On a raised robot track, each 150 mm square leg is welded under a 200 mm square beam, outer faces flush. This piece ties the two together across that joint and, on one side of the track, also holds a cable tray. The datum is the beam's underside. The tray's bracket, a 60 mm square tube, is welded to this piece's outer face with its top 210 mm below the datum. The tray's 3 mm wall is held by two M8 × 16 screws, 60 mm apart and 172 mm below the datum. A person stepping in the tray puts 1.5 kN on the bracket, 280 mm out. The rail above can pull up with 9.6 kN. One version should serve both sides. 640 a year.

A flat plate does both jobs: 180 × 350 × 20 mm, laser-cut from S235 with 15 mm corner radii. It laps 55 mm onto the beam and runs down the leg to 25 mm below the tray's bracket, so that bracket can be welded all round. At 180 mm it stands 15 mm past each side of the leg, beyond the tube's rounded corners, which gives the weld an edge.

The step in the tray makes 1.5 × 0.28 = 0.42 kN m, spread over the long weld to the leg.

The leg lies behind the screws and leaves no room for nuts, so the plate is tapped M8. A 16 mm screw through 3 mm sheet uses 13 mm of the 20 and never touches the leg. On the side without a tray, the threads stay empty.

The model, in build123d:

```python
"""Side pad. Ties a leg to its beam, and holds the tray.

y is up, from the plate's top edge, 55 above the beam's underside; z is outward, from the leg's face.
"""

import math
from collections import namedtuple
from build123d import *

BEAM_TOP = 900
PAD_W, PAD_H, PAD_T, PAD_TOP, PAD_R = 180, 350, 20, 755, 15
BLOCK_H = 60
SEAT_T = 21
TRAY_T = 3
TRAY_SCREW_PITCH = 60
TRAY_SCREW_UP = 38
CHAIN_H = 80
CHAIN_PITCH = 91
CHAIN_LIFT = 1
CHAIN_BEND = 11
PLATE_T = 40
REBATE = 5
RISER = (30, 180, 100)
BRACKET_T = 10
RAIL_Z = BEAM_TOP + SEAT_T
DECK = RAIL_Z + BLOCK_H - REBATE + PLATE_T
CHAIN_TURN, CHAIN_FOOT = 180 / CHAIN_BEND, CHAIN_H / 2 + CHAIN_LIFT
CHAIN_TOP_Z = DECK + RISER[2] + BRACKET_T + CHAIN_FOOT
CHAIN_LOW_Z = CHAIN_TOP_Z - CHAIN_PITCH / math.tan(math.radians(CHAIN_TURN / 2))
TRAY_Z = CHAIN_LOW_Z - CHAIN_FOOT - TRAY_T
DOWN = (0, 0, -1)
THREAD_PITCH = {3: 0.5, 4: 0.7, 5: 0.8, 6: 1, 8: 1.25, 10: 1.5, 12: 1.75, 16: 2, 20: 2.5, 24: 3}


def row(count, pitch, middle=0):
    return [middle + (k - (count - 1) / 2) * pitch for k in range(count)]


def block(x, y, z, radius=0, along=Axis.Z):
    """A box between the given pairs, with the edges along one axis rounded."""
    with BuildPart() as box:
        with Locations((sum(x) / 2, sum(y) / 2, sum(z) / 2)):
            Box(abs(x[1] - x[0]), abs(y[1] - y[0]), abs(z[1] - z[0]))
        if radius:
            fillet(box.edges().filter_by(along) if along else box.edges(), radius)
    return box.part


def rod(start, way, d, length):
    return Solid.make_cylinder(d / 2, length, Plane(origin=start, z_dir=way))


def across(size):
    return -size / 2, size / 2


Bore = namedtuple("Bore", "at way d depth kind blind", defaults=("drill", False))


def drilled(hole):
    """Diameter and depth that the drill leaves."""
    if hole.kind == "tap":
        return round(hole.d - THREAD_PITCH[hole.d] + 0.01, 1), hole.depth + 3 * THREAD_PITCH[hole.d] * hole.blind
    if hole.kind == "ream":
        return round(hole.d) - (0.2 if hole.d < 13 else 0.5), hole.depth + 0.5 * hole.blind
    return hole.d, hole.depth


def bores(holes):
    """What a list of holes takes away."""
    cuts = []
    for hole in holes:
        cut = rod(hole.at, hole.way, hole.d, hole.depth)
        if hole.blind:
            d, depth = drilled(hole)
            point = Solid.make_cone(d / 2, 0, 0.3 * d, Plane(origin=Vector(hole.at) + Vector(hole.way) * depth, z_dir=hole.way))
            cut = cut.fuse(rod(hole.at, hole.way, d, depth), point)
        cuts.append(cut)
    return cuts


PAD_HOLES = [Bore((x, TRAY_Z + TRAY_SCREW_UP - PAD_TOP, PAD_T), DOWN, 8, PAD_T, "tap") for x in row(2, TRAY_SCREW_PITCH)]

with BuildPart() as pad:
    add(block(across(PAD_W), (-PAD_H, 0), (0, PAD_T), PAD_R))
    add(bores(PAD_HOLES), mode=Mode.SUBTRACT)

result = pad.part
```
